Datum: the motor head's underside, on the shaft's axis; down is negative.

- Job: houses the impeller of an aquarium filter, guides 800 L/h from canister to outlet, and draws air.
- Impeller: 28.6 mm across from −15 to −7, 26.6 mm up to −1.5.
- Head: four hook shelves 2.1 mm below the datum, from 19.3 mm radius, with outer walls at 22.15; pips reach in to 19.02. Locks in 27°. A 31.4 mm spigot, reaching −5.5, carries an O-ring 31 × 1.5 between −1 and −3.2.
- Shaft: its 6 × 6 mm rubber bushing sits below a thrust washer at −18.5.
- Canister socket: 23 mm bore, −20.8 to −31.8, with two key slots 3.2 mm wide. Must pull off by hand.
- Nozzle: fits a 15.6 mm spout at −11.5, ending 49 mm out, with ring 13 × 1.5.
- Air tube: 4 mm bore.
- Load: 20 N, 93 mm from the axis.
- 150,000 a year.

So many interfaces meet here that one moulding is the surest way to keep them in line. I use ABS, with slides for the spout, the nipple and the outside.

The chamber's bore is about 31.4 mm, which leaves 1.4 mm round the vanes. The O-ring's seat squeezes its cord by 0.27 mm, or 18 %. Four ears slide onto the hooks' shelves, and two pips on the rim click past theirs by 0.18 mm.

Water enters through a 15 mm eye. Three thin spokes hold the bushing's pocket just below it. The inlet below is a gripping taper with two keys and two barbed tongues, which let go at a firm pull.

The spout's throat is 10 by 9 mm and steps out just ahead of the air nipple, so the jet pulls air in. The flat that makes it 9 deepens the step on the nipple's side. At its root the spout's wall is about 1.1 mm, and 20 N gives 20 × 75 / 98 = 15 MPa.

CAD program (CadQuery, mm):

```python
"""Pump chamber. Z = 0 lies 18 mm below the brief's datum, the head's underside; PUMP_Z, HEAD_Z, NECK_Z and SPOUT_Z are heights above the filter's feet."""

import math
import cadquery as cq

DRAFT = 0.55
SLIT = 1.3
PUMP_Z = 212
HEAD_Z = 230
NECK_Z = 209.2
SOCKET_R = 11.5
SOCKET_H = 11
PUMP_R, RIM_R, RIM_Z, NECK_R, PUMP_BORE, PUMP_FLOOR = 17.3, 18.75, 11, 12.6, 15.85, 1.3
PUMP_H = HEAD_Z - PUMP_Z
EARS = 4
EAR_R = 22
EAR_W = 10
EAR_T = 2
HOOK_IN = 19.3
HOOK_POST = 8
HOOK_T = 2.2
HOOK_GAP = EAR_T + 0.1
RIM_PIP_R = 2.5
RIM_PIP_TURN = 30.7
INLET_R, INLET_L, INLET_GRIP, BARB, TONGUE_W, TONGUE_L, SPIDER_Z, SPOKES = 9.9, 16.5, 0.02, 0.4, 4.8, 11, -0.5, 3
INLET_KEY_W, INLET_KEY_H, EYE_R = 3, 2.5, 7.5
SEAL_CORD = 1.5
SEAL_SQUEEZE = 0.27
SEAL_ROOM = 2.2
SEAL_SEAT = 15.7
SEAL_STEP = 1
SPOUT_Z, SPOUT_R, SPOUT_L, TAPER_END = 218.5, 7.8, 49, 34  # the outlet is 15.6 across
THROAT_R, THROAT_FLAT, THROAT_START, THROAT_END, MIXER_R = 5, 4, 12, 21.3, 5.4
GRIP_SEAT = 6.7
GRIP_AT = 45.5
NIPPLE_X = -22.5
NIPPLE_R = 2.25
NIPPLE_L = 25
CAP_Y = 17
BUSH_R = 3
BUSH_GRIP = 0.1
POCKET_H = 7


def lean(height, angle=DRAFT):
    """What a drafted wall leans over that height."""
    return height * math.tan(math.radians(angle))


def turned(*points, corners=None, arc=360):
    """A half section (radius, height) revolved about Z; corners gives the points that are rounded, by number."""
    section = cq.Sketch().polygon([*points, points[0]])
    for k, radius in (corners or {}).items():
        corner = cq.selectors.NearestToPointSelector((*points[k], 0))
        section = section.vertices(corner).fillet(radius).reset()
    return cq.Workplane("XZ").placeSketch(section).revolve(arc, (0, 0, 0), (0, 1, 0))


def inlet_keys(play):
    """A bar under the pump's neck: its ends are the two keys that keep the lid from turning."""
    return (
        cq.Workplane("XY")
        .circle(NECK_R - 0.2 + play)
        .extrude(-(INLET_KEY_H + play))
        .intersect(cq.Workplane("XY").box(3 * NECK_R, INLET_KEY_W + 2 * play, 4 * INLET_KEY_H))
    )


SPOUT = cq.Location((0, 0, SPOUT_Z - PUMP_Z), (0, -90, 0))
NIPPLE = cq.Location((NIPPLE_X, 0, SPOUT_Z - PUMP_Z), (90, 0, 0))


def pump_room():
    seal_r, ledge = SEAL_SEAT + SEAL_CORD - SEAL_SQUEEZE, PUMP_H - SEAL_STEP - SEAL_ROOM
    return turned((0, PUMP_FLOOR), (PUMP_BORE - lean(PUMP_H), PUMP_FLOOR), (PUMP_BORE, ledge), (seal_r, ledge),
                  (seal_r, PUMP_H - SEAL_STEP), (seal_r + 0.4, PUMP_H), (0, PUMP_H))


def venturi():
    """The spout's bore: a throat, and a step just ahead of the air nipple, behind which the jet draws air."""
    throat = turned((0, THROAT_START), (THROAT_R, THROAT_START),
                    (THROAT_R + lean(THROAT_END - THROAT_START), THROAT_END), (0, THROAT_END))
    # a flat deepens the step on the nipple's side, so that it draws whichever way the impeller turns
    flat = cq.Plane(origin=(0, -THROAT_FLAT, THROAT_START), xDir=(1, 0, 0), normal=(0, 1, lean(1)))
    throat = throat.intersect(cq.Workplane(flat).rect(40, 40).extrude(20))
    mixer = turned((0, THROAT_END), (MIXER_R, THROAT_END), (MIXER_R + lean(SPOUT_L - THROAT_END), SPOUT_L), (0, SPOUT_L))
    return throat.union(mixer).val().moved(SPOUT)


def bush_pocket():
    """A bushing's pocket as (radius, depth), from its mouth, on which the thrust washer lies, to its floor."""
    bore = BUSH_R - BUSH_GRIP
    return [(bore + 0.2, 0), (bore, 0.4), (bore - lean(POCKET_H), POCKET_H), (0, POCKET_H)]


neck = NECK_Z - PUMP_Z
spigot, catch = SOCKET_R + INLET_GRIP, neck - SOCKET_H - 0.05  # the inlet's taper grips and seals in the lid's socket
chamber = turned(
    (INLET_R, -INLET_L), (spigot - 0.5, -INLET_L), (spigot, catch), (spigot + lean(SOCKET_H), neck),
    (NECK_R, neck), (NECK_R, -0.3), (PUMP_R, 0.1), (PUMP_R, RIM_Z), (RIM_R, RIM_Z), (RIM_R, PUMP_H),
    (EYE_R + lean(PUMP_H), PUMP_H), (EYE_R, SPIDER_Z), (INLET_R - lean(INLET_L), SPIDER_Z - 1.5), corners={6: 0.8})
keys = inlet_keys(0).translate((0, 0, neck)).cut(cq.Workplane("XY").cylinder(PUMP_H, SOCKET_R - 0.5))
chamber = chamber.union(keys)

barb = turned((spigot - 1, -INLET_L), (spigot - 0.5, -INLET_L), (SOCKET_R + BARB, catch - 0.6), (SOCKET_R + BARB, catch - 0.3),
              (spigot, catch), (spigot - 1, catch), arc=28)
for side in (90, 270):  # two tongues click under the lid's socket, and let go at a firm pull
    chamber = chamber.union(barb.rotate((0, 0, 0), (0, 0, 1), side - 14))
slits = (
    cq.Workplane("XY", origin=(0, 0, -INLET_L))
    .pushPoints([(-(TONGUE_W + SLIT) / 2, 0), ((TONGUE_W + SLIT) / 2, 0)])
    .rect(SLIT, 2 * NECK_R)
    .extrude(TONGUE_L)
)
chamber = chamber.cut(slits)

top = cq.Workplane("XY", origin=(0, 0, PUMP_H))
ear = (  # bayonet ears
    top.center(EAR_R - 10 / 2, HOOK_POST - 0.1 - EAR_W / 2)
    .rect(10, EAR_W)
    .extrude(-EAR_T)
    .intersect(cq.Workplane("XY", origin=(0, 0, PUMP_H)).circle(EAR_R).extrude(-EAR_T))
)
for k in range(EARS):
    chamber = chamber.union(ear.rotate((0, 0, 0), (0, 0, 1), k * 360 / EARS))
pips = (  # detent: two pips click past those of the hooks, as the rim springs oval
    cq.Workplane("XY", origin=(0, 0, PUMP_H))
    .polarArray(HOOK_IN - 0.1 - RIM_PIP_R, 90 + RIM_PIP_TURN, 360, 2)
    .circle(RIM_PIP_R)
    .extrude(-HOOK_GAP - HOOK_T)
)
chamber = chamber.union(pips)

near, far = GRIP_AT - SEAL_ROOM / 2, GRIP_AT + SEAL_ROOM / 2  # the groove of the nozzle's O-ring
spout = turned((0, 14), (5.8, 14), (SPOUT_R, TAPER_END), (SPOUT_R, near), (GRIP_SEAT, near), (GRIP_SEAT, far), (SPOUT_R, far),
               (SPOUT_R, SPOUT_L), (0, SPOUT_L), corners={4: 0.3, 5: 0.3, 7: 0.6})
nipple = turned((0, 0), (3.8, 0), (3.6, 9), (3, 9.5), (2.9, CAP_Y), (NIPPLE_R, CAP_Y),
                (NIPPLE_R - 0.05, NIPPLE_L - 3.5), (NIPPLE_R + 0.12, NIPPLE_L - 2.5), (NIPPLE_R - 0.1, NIPPLE_L), (0, NIPPLE_L))
nipple_bore = turned((0, 0), (0.9, 0), (1.25, NIPPLE_L), (0, NIPPLE_L))
chamber = (
    chamber.union(spout.val().moved(SPOUT))
    .union(nipple.val().moved(NIPPLE))
    .cut(nipple_bore.val().moved(NIPPLE))
    .cut(pump_room())
    .cut(venturi())
)

spider = (  # spider for the lower bushing, its spokes clear of the tongues
    cq.Workplane("XY", origin=(0, 0, SPIDER_Z))
    .circle(BUSH_R + 1.4)
    .extrude(-POCKET_H - 1.4, taper=DRAFT)
    .polarArray(7, 0, 360, SPOKES)
    .rect(7, 1.3)
    .extrude(-POCKET_H - 1.4, taper=DRAFT)
)
pocket = turned((0, SPIDER_Z), *[(r, SPIDER_Z - depth) for r, depth in bush_pocket()])

result = chamber.union(spider).cut(pocket)
```
